At the rear of a cutting bed a turning cross shaft needs a guard on the bed's side. The same piece must stop the bed's loose blades from sliding back.

Datum: top face and rear edge of the last cross bearer; sizes run rearward and up.

- Screwed rack feet cover the bearer to 5.4 mm ahead of its edge. Brackets continue its top face rearward.
- 27 blades, spread over 1300 mm, end 25.9 mm ahead of the edge. Their undersides are 90.1 mm up, and their ends slope back from there, so only the lowest corner can touch.
- A ledge plate begins 28.1 mm behind the edge, with its underside 101.6 mm up.
- The shaft's bearing housings begin 36.6 mm behind the edge.
- Side walls have feet that leave 1356 mm between them. Their uprights stand 1404 mm apart.
- One blade may be pushed back with 50 N. Dust falls on the piece.

Both jobs fit in one folded strip of 1.52 mm DC01, 1354 mm long, which leaves 1 mm at each side wall's foot.

From below, a 33 mm foot lies on the bearer's edge and the brackets, just clear of the racks. Stitch welds hold it to both. An upright wall, 101.6 mm high, rises in line with the ledge plate's front edge and screens the shaft, except at the guard's ends. It stays 8.5 mm clear of the bearing housings. The top then runs 48 mm forward over the gap behind the blades, so offcuts don't fall in.

The front edge turns down by 20 mm. This lip reaches from 81.6 to 101.6 mm up and so catches each blade's lowest corner, after 6 mm of play. It also stiffens the top, which spreads a push sideways. If 200 mm of the foot's bend takes the 50 N, the stress is 50 × 90.1 / 77 = 59 MPa.

Three parallel bends make it, with no holes.

The guard alone leaves a slot 25 mm wide and 100 mm high at each end, above the side wall's foot. A finger can reach through it to the turning shaft, 64 mm behind. A wider wall on the guard would block the side walls' feet, which are lowered in after the guard is welded. So the side walls' designer is asked for a plate of the same sheet at each side wall's rear end, 24 mm wide and 99 mm high, welded on top of the foot in line with the guard's wall. Its lower outer corner is cut off by 2 mm to clear the side wall's bend. Gaps of about 1 mm remain beside the guard and under the ledge plate. The shaft mustn't be driven until both plates are in place.

CAD program (OpenSCAD, mm):

```openscad
// Drive guard. Here x runs from the bed's middle, y rearward from the machine's front edge and z up from the floor; the brief's datum lies at y = 3319.9, z = 576.88.

$fn = 96;

SHEET = 1.52;  // 16 gauge cover sheet and its inside radius
BEND = 2;
TOP = 680;
REAR_LEDGE = 3348;
FRAME_TOP = TOP - SHEET;
SIDE_H = 101.6;
UNDER = FRAME_TOP - SIDE_H;
GUARD_HALF = 677;
GUARD_FOOT = 3315;
GUARD_LIP = 3300;
GUARD_DROP = 20;
eps = 0.01;

// The guard's full outline in y, z, drawn in by inset, with corners of radius r.
module outline(inset, r) {
    offset(r = r)
        offset(delta = -inset - r)
            translate([GUARD_LIP, UNDER])
                square([REAR_LEDGE - GUARD_LIP, SIDE_H]);
}

// The section of the folded sheet, open at the front between the foot and the lip.
module folded() {
    difference() {
        outline(0, BEND + SHEET);
        outline(SHEET, BEND);
        translate([GUARD_LIP - eps, UNDER - eps])
            square([GUARD_FOOT - GUARD_LIP + eps, SIDE_H - GUARD_DROP + eps]);
    }
}

// covers the cross shaft on the bed's side, and stops the blades endwise
module guard() {
    rotate([90, 0, 90])
        linear_extrude(height = 2 * GUARD_HALF, center = true)
            folded();
}

guard();
```
